A driverless patrol vehicle has a depth camera behind its windscreen. This arm holds the camera's mounting plate out in front of the vehicle's inner cage. Take x forward from the front face of the cage's cross tube, at that tube's mid-height.

- Rear end: against the flat front face of a steel tube 25 square, at x = 0.
- Front end: carries a steel plate 3 thick, whose back crosses the arm's axis at x = 245. It faces forward and 15 degrees down.
- A hole of 6.6 in the plate lies on the arm's axis and vents the joint.
- Load: plate and camera, 0.4 kg together, with shocks of 10 g. The camera may not tilt by more than 0.1 degree from the arm's bending.
- Dry to damp air; coated together with the cage.
- 60 a year.

The arm is a cantilever that must hold an angle, so stiffness decides it, not strength. Square tube of 25 × 25 × 1.5 in S235 matches the cross tube's face and welds to it all round.

Ten g on 0.4 kg is about 40 N. With a second moment of 12,500 mm⁴, the end drops 40 × 245³ / (3 × 210,000 × 12,500) = 0.07 mm and tilts about 0.03 degree.

The camera's angle is made by the saw. One end is cut square and the other at 15 degrees, with 245 between them on the axis. The plate then lies flat on the cut, and no wedge or adjuster is needed. The tube stays open at the bevelled end, so that it breathes through the plate's vent during welding and coating.

The part in FreeCAD (millimetres):

```python
"""Camera arm. The origin lies on its axis at half length, 122.5 ahead of the cross tube's front face; X runs forward and Z up."""

import FreeCAD as App
import Part
from FreeCAD import Vector

STEREO_TILT = 15
STEREO_ARM = 245
LIGHT, LIGHT_WALL = 25, 1.5


def rounded_bar(length, size, radius):
    bar = Part.makeBox(length, size, size, Vector(-STEREO_ARM / 2, -size / 2, -size / 2))
    return bar.makeFillet(radius, [e for e in bar.Edges if e.BoundBox.XLength > length / 2])


size, wall, length = LIGHT, LIGHT_WALL, STEREO_ARM
outer = rounded_bar(length + size, size, 1.5 * wall)
inner = rounded_bar(length + size, size - 2 * wall, 0.5 * wall)
tube = outer.cut(inner)

bevel = Part.makeBox(2 * size, 2 * size, 2 * size, Vector(0, -size, -size))
bevel.Placement = App.Placement(Vector(length / 2, 0, 0), App.Rotation(Vector(0, 1, 0), STEREO_TILT))

result = tube.cut(bevel)
Part.show(result)
```
